We need the short upright passage between a submersible's hull and its top hatch. Heights are from the hull's axis, which is level. The hull is a steel cylinder of 830 mm outside radius, 25 mm thick for 355 mm fore and aft of the hatch's middle; 20 mm would do for pressure alone. Its opening will be cut to suit your part, which must make up for the steel removed. The hatch's seat is a flat ring, 660 mm outside and 540 mm inside, with its underside at 880 mm. Just below it, locking pawls swing out to a circle of 577 mm. At 200 m the sea presses with 2.0 MPa, and the lid pushes down with about 0.65 MN. Four a year.

The pawls fix the inside. A 580 mm bore would clear their 577 mm circle by only 1.5 mm all round, and a rolled ring that is 1% out of round, a usual limit, would lose all of that. So the bore is 584 mm: at the same limit it still measures 581 mm at its narrowest, which leaves the pawls 2 mm on each side. The seam is ground flush inside before the seat goes on, as its bead could take up that room. The wall follows from the steel that the opening removes. Lengthwise that is 584 x 20 = 11,680 mm². Only steel close to the shell can stand in for it, within 2.5 shell thicknesses or 62.5 mm of either face. The passage stands 50 mm outside the shell and 125 mm inside, so a 28 mm wall puts back at most 2 x 28 x (50 + 62.5) = 6,300 mm². The 25 mm shell runs on for only 355 - 292 = 63 mm past the bore each way, so its spare 5 mm adds 2 x 63 x 5 = 630 mm². Together that is 6,930 mm², which is 4,750 short of all that was removed. Under outside pressure the vessel code, ASME VIII-1, asks for half, 5,840 mm², so the wall is enough.

The outside is then 640 mm, which leaves a 10 mm ledge under the seat for a weld. The passage runs from 680 to 880 mm, so it reaches well inside the hull all round and can be welded on both faces of the shell.

Stress from its own loads is low: 2.0 x 320 / 28 = 23 MPa round the wall, and 0.65 MN / 53,800 mm² = 12 MPa from the lid. The hull's squeeze, which must pass round the opening, weighs more. Over half the passage and the 35 mm of 25 mm shell left beyond it, that is 2.0 x 830 x 355 = 0.59 MN, on 35 x 25 + 28 x 137.5 = 4,725 mm² of shell and wall: about 125 MPa on average, where S355 of this thickness yields at 345. I cut a plain strip of S355 plate, roll it, and weld one straight seam. Both ends stay square.

The part in CadQuery (millimetres):

```python
"""Trunk. z = 0 is its foot, 680 mm above the hull's axis; TRUNK_Z and SEAT_Z count from a level 1180 mm below that axis."""

import cadquery as cq

TRUNK_R = 320
TRUNK_T = 28                                         # the pawls swing clear of the bore even if the ring is 1% out of round
TRUNK_Z = 1860
SEAT_Z = 2060


trunk = (
    cq.Workplane("XZ")
    .moveTo(TRUNK_R - TRUNK_T, 0)
    .rect(TRUNK_T, SEAT_Z - TRUNK_Z, centered=False)
    .revolve(359.9, (0, 0, 0), (0, 1, 0))
)

result = trunk
```
